Job: a clear sliding door in the side of a balance's draught shield, two to a balance, so 16,000 a year. The user pushes it back by a handle with no more than 3 N, and it stays where it is left. Datum: the shut door's front edge (y, rearward) and the track's floor (z), in mm.

- It stands on the track, which ends at y 242.7.
- A groove overhead, 3.6 wide, guides it from z 250.5 up to a roof at z 257.65.
- Shut, it must cover the opening back to a post whose front is at y 169.
- It opens by 142 and must not tip off the track's end.
- The handle has two round bosses, 5.8 across, that pass through the door at y 9.5, z 13.5 and 41.5. It is clamped from behind.
- No static charge near the pan; wiped with 70% ethanol.

Length is the first question. The door must reach past y 169 when shut. When open, its centre must still stand over the track, which allows 2 x (242.7 - 142) = 201 mm. I make it 196 mm.

The height is 256.4 mm. That puts 5.9 mm of glass into the overhead groove and leaves 1.25 mm above it.

Float glass, 3 mm thick, runs freely in the 3.6 mm groove, does not craze under ethanol and holds less charge than acrylic. The door weighs 196 x 256.4 x 3 mm³ x 0.0025 g/mm³ = 377 g, or 3.7 N. At a friction of about 0.3 it slides at 1.1 N, and the same friction keeps it in place. This is to be tested.

The handle's holes are 6.2 mm, so the bosses enter with play and do not wedge the glass. Each hole leaves 6.4 mm to the front edge, more than two thicknesses. The sheet is cut, drilled and ground, with 1 mm corner radii.

The part in build123d (millimetres):

```python
"""Side door, drawn lying flat: x is the brief's y (rearward), y is the brief's z (up), and the glass's thickness is along z."""

from build123d import *

wall = 2.5
track_z = 87
deck_z = 89.5
deck_x = 90.5
glass, play, cap_t = 3, 0.3, 3
door_l = 196
door_top = 343.4
rail_z = 337.5
lid_x, lid_z = 84.5, 346.7
front_top = lid_z - 0.8
cap_z = 336
post_in = 75.5
post_top = rail_z - wall
cheek_x = 78.5
sill_x = 87.3
handle_y = 6.5
handle_z = 114.5
handle_pegs = (14, 6)
glass_hole = 6.2


def outline(corners, plane=Plane.XY):
    """A face through corners (u, v) or (u, v, radius)."""
    with BuildSketch(plane) as sketch:
        Polygon(*[c[:2] for c in corners], align=None)
        for u, v, radius in (c for c in corners if len(c) == 3):
            fillet(sketch.vertices().sort_by_distance((u, v))[0], radius)
    face = sketch.sketch.face()
    return face if face.normal_at().dot(plane.z_dir) > 0 else -face


def both(half):
    """The right half of an outline, and its mirror image."""
    return half + [(-u, *rest) for u, *rest in reversed(half)]


def sheet(w, h):
    return [(0, 0, 1), (w, 0, 1), (w, h, 1), (0, h, 1)]


hole_y, sill_h, shoulder_h, front_h = handle_y + handle_pegs[1] - cap_t, 4.3, cap_z - track_z, front_top - track_z
panes = {"front": (both([(sill_x - play, 0, 1), (sill_x - play, sill_h, glass), (deck_x, sill_h, 0.4), (deck_x, shoulder_h, 1),
                         (cheek_x - play, shoulder_h, glass), (cheek_x - play, front_h, 1)]), []),
         "rear": (sheet(2 * post_in - 1, post_top - deck_z - 0.5), []),
         "side": (sheet(door_l, door_top - track_z), [(hole_y, handle_z - track_z + s * handle_pegs[0]) for s in (-1, 1)]),
         "top": (sheet(2 * lid_x, door_l), [(lid_x + s * handle_pegs[0], hole_y) for s in (-1, 1)])}
name = "side"

edge, holes = panes[name]
with BuildPart() as pane:
    extrude(outline(edge), glass)
    for at in holes:
        with Locations(at):
            Hole(glass_hole / 2)

result = pane.part
```
